A child's radio transmitter holds its 9 V block in the grip, behind this cover. Datum: the foot of the battery bay, on its centre line; y up the grip, z outward, mm.
- Grip face at z 19.6, wall 1.8 thick.
- Window: x ±13.75, y −0.3 to 50. A notch, x ±6, runs on from it down to y −6.
- The 6LR61 block weighs 46 g and reaches z 19.3.
- At (0, 59) the grip has an M2.5 threaded insert, with a recess for a washer that keeps the screw on the cover.
- In a 1 m fall the block hits the cover with about 45 N.
- The palm lies on it, so no sharp edges.
- Toy rules: a tool to open, no loose screw.

Yearly need: 100,000.

The notch invites a hook. A short arm drops through it and ends in a tongue that reaches 2 mm under the grip wall, with 0.15 mm of play. The cover slides up about 2.4 mm to release, and a single screw at the other end stops that slide. The block's 45 N therefore meets a hold at both ends.

The plate lies on the grip's face and overlaps the window by about 1.5 mm on each side, so the palm can't push it in. It is 1.8 mm thick, and its outer edges are rounded by 1 mm for the palm. The tab that carries the arm runs 3.8 mm out beyond the plate's foot and stands 1.8 mm proud of the grip, so square edges there would press into the palm. I draw it in one outline with the plate, and the same 1 mm radius runs round its top. Its two outer corners have 1.5 mm, because the draft would leave a 1 mm corner with 0.97 at the top, too tight for that rounding. The arm's own corners below stay square, but they lie in the notch, level with the grip's face.

I mould it in ABS. The tongue points away from the plate, so the parting steps down to the tongue's top and the mould needs no slide. The outer mould half forms the arm's outer face above the tongue. An arm that narrowed downward on all sides would leave an undercut of 0.03 mm there, so the arm leans out by 1° on its way down, and both halves draw off it freely. It still clears the notch's edge by 0.17 mm. Five shallow grooves give the thumb a grip. The 2.9 mm hole lets the screw turn freely while the washer keeps it captive.

CAD program (CadQuery, mm):

```python
"""Battery cover."""

from math import radians, tan
import cadquery as cq

DRAFT = 1
CLEARANCE = 2.9
TX_WALL = 1.8
GRIP_Z = 19.6
LID_SCREW = (0, 59)
LID_NOTCH = 6

LID_TONGUE = GRIP_Z - TX_WALL - 0.15

# Closes the grip's bay with a tongue and a screw
top, tab, foot = GRIP_Z + TX_WALL, LID_TONGUE, 0.2 - LID_NOTCH
lean = (GRIP_Z - tab) * tan(radians(DRAFT))
back = LID_SCREW[1] + 4

# the plate, with the tab over the notch
outline = (
    cq.Sketch()
    .polygon([
        (-15.3, -2), (-5.8, -2), (-5.8, foot), (5.8, foot), (5.8, -2),
        (15.3, -2), (15.3, back), (-15.3, back), (-15.3, -2),
    ])
    .vertices("<X or >X").fillet(3).reset()
    .vertices("<Y").fillet(1.5).reset()
    .vertices(cq.selectors.BoxSelector((-6, -3, -1), (6, -1, 1))).fillet(1).reset()
)
cover = (
    cq.Workplane("XY", origin=(0, 0, GRIP_Z))
    .placeSketch(outline)
    .extrude(TX_WALL, taper=DRAFT)
    .faces(">Z").edges().fillet(1)
)

# the arm leans out on its way down, so that both halves of the mould draw off it
arm = (
    cq.Workplane("XY", origin=(0, foot + 0.8, GRIP_Z))
    .rect(11.6, 1.6)
    .workplane(offset=tab - GRIP_Z)
    .center(0, -lean)
    .rect(11.6 - 2 * lean, 1.6)
    .loft(ruled=True)
)

# tongue, from under the arm
tongue = (
    cq.Workplane("XY", origin=(0, -0.15 - LID_NOTCH, tab))
    .rect(11.4, 3.7)
    .extrude(-1.4, taper=DRAFT)
)

# thumb grooves
grooves = (
    cq.Workplane("XY", origin=(0, 12.75, top))
    .rarray(1, 3, 1, 5)
    .rect(16, 1.5)
    .extrude(-0.4, taper=20)
)

screw_hole = (
    cq.Workplane("XY", origin=(*LID_SCREW, GRIP_Z))
    .circle(CLEARANCE / 2)
    .extrude(TX_WALL)
)

result = cover.union(arm).union(tongue).cut(grooves).cut(screw_hole)
```
